A glass vacuum chamber for lab extractions needs a stand that keeps it from sliding on the bench. Sizes count from the centre of the chamber's underside.

- Chamber foot: 295 x 97 mm, with upright corners of 3.5 mm radius and a 3 mm rounded bottom edge; 0.3 mm larger each way 19 mm up. Pressed glass, so sizes vary a little.
- It drops in from above and lifts out by hand.
- Weight on the stand: about 6 kg.
- A valve body, 26 mm across, leaves one end wall level, 18 mm to the left of the centre line, seen from outside that end, and 28 mm up. It must not touch the stand.
- A spare shelf, 258 x 68 x 6.35 mm, is stored underneath and slides out from an end.
- Fingers must get under the stand to lift it.
- Drips of water, alcohols, acetonitrile and hexane; 5 to 40 °C.
- 500 a year.

The stand has to locate heavy glass, bear solvent drips and store a shelf. PP suits the drips, and at 500 a year I mill it from slab, on both sides.

The block is 325 x 116 x 38 mm. Its pocket, 298 x 100 mm and 19 mm deep, leaves about 1.3 mm round the glass at the top, enough for pressed ware to drop in. Below runs an open channel, 84 mm wide and 13 mm high. It takes the 68 mm shelf and leaves room for fingertips at the ends. That leaves a 6 mm floor between two 16 mm runners. The flat of the glass foot reaches about 45 mm from the centre line and the runners begin at 42, so the long edges of the glass stand over solid material and the thin floor isn't left to carry 6 kg.

A scallop of 16 mm radius in one end clears the valve body by 3 mm. Pocket and channel corners are round, as a cutter leaves them.

Bare runners don't keep the glass from sliding on the bench. PP has a friction of about 0.3 on a smooth top, so with the stand's own 0.5 kg it slips at 6.5 x 9.81 x 0.3 = 19 N, which a tug on the vacuum hose can reach. So the runners stand on four feet of EPDM rubber, 12 mm across and 5 mm high, near their ends. Rubber has about 0.7 on a dry, smooth top, which takes 6.5 x 9.81 x 0.7 = 45 N to shift. Each foot is held by a stainless 3 x 12 mm screw, as glue holds badly on PP: 2 mm of it passes through rubber and 10 mm goes into the PP, and its head lies sunk in the foot, clear of the bench. The feet give the fingers 18 mm of height in the channel, and the 5 mm gap under the runners is too low for the 6.35 mm shelf to slip out sideways. EPDM bears water, alcohols and acetonitrile, but hexane swells it, so hexane that runs under the stand must be wiped up; a spoilt foot can be unscrewed and replaced. The model below has the screw holes, 2.2 mm across and 12 mm deep; the feet and screws are bought.

CAD program (build123d, mm):

```python
"""Tray. z = 0 is its underside; the chamber's underside, from which the brief counts, lies at POCKET_Z."""

from build123d import *

TRAY_L, TRAY_W, TRAY_H, TRAY_R, TRAY_EDGE = 325, 116, 38, 6, 2
CHANNEL_W, CHANNEL_H, CHANNEL_R = 84, 13, 3
POCKET_L, POCKET_W, POCKET_Z, POCKET_R = 298, 100, 19, 5.5
SCALLOP_R = 16
VALVE_Y, VALVE_Z = -18, 47
FOOT_X, FOOT_Y, FOOT_HOLE_D, FOOT_HOLE_DEPTH = 150, 50, 2.2, 12  # for rubber feet, 12 across and 5 high, on 3 mm thread-forming screws

with BuildPart() as tray:
    with BuildSketch():
        RectangleRounded(TRAY_L, TRAY_W, TRAY_R)
    extrude(amount=TRAY_H)
    fillet(tray.edges().group_by(Axis.Z)[-1], TRAY_EDGE)
    with BuildSketch(Plane.XY.offset(POCKET_Z)):
        RectangleRounded(POCKET_L, POCKET_W, POCKET_R)
    extrude(amount=TRAY_H, mode=Mode.SUBTRACT)
    with BuildSketch(Plane.YZ):  # room for the fingers, between two runners
        RectangleRounded(CHANNEL_W, 2 * CHANNEL_H, CHANNEL_R)
    extrude(amount=TRAY_L, both=True, mode=Mode.SUBTRACT)
    with BuildSketch(Plane.YZ), Locations((VALVE_Y, VALVE_Z)):  # clears the valve
        Circle(SCALLOP_R)
    extrude(amount=TRAY_L, mode=Mode.SUBTRACT)
    with BuildSketch(), GridLocations(2 * FOOT_X, 2 * FOOT_Y, 2, 2):  # the feet's screws, up into the runners
        Circle(FOOT_HOLE_D / 2)
    extrude(amount=FOOT_HOLE_DEPTH, mode=Mode.SUBTRACT)

result = tray.part
```
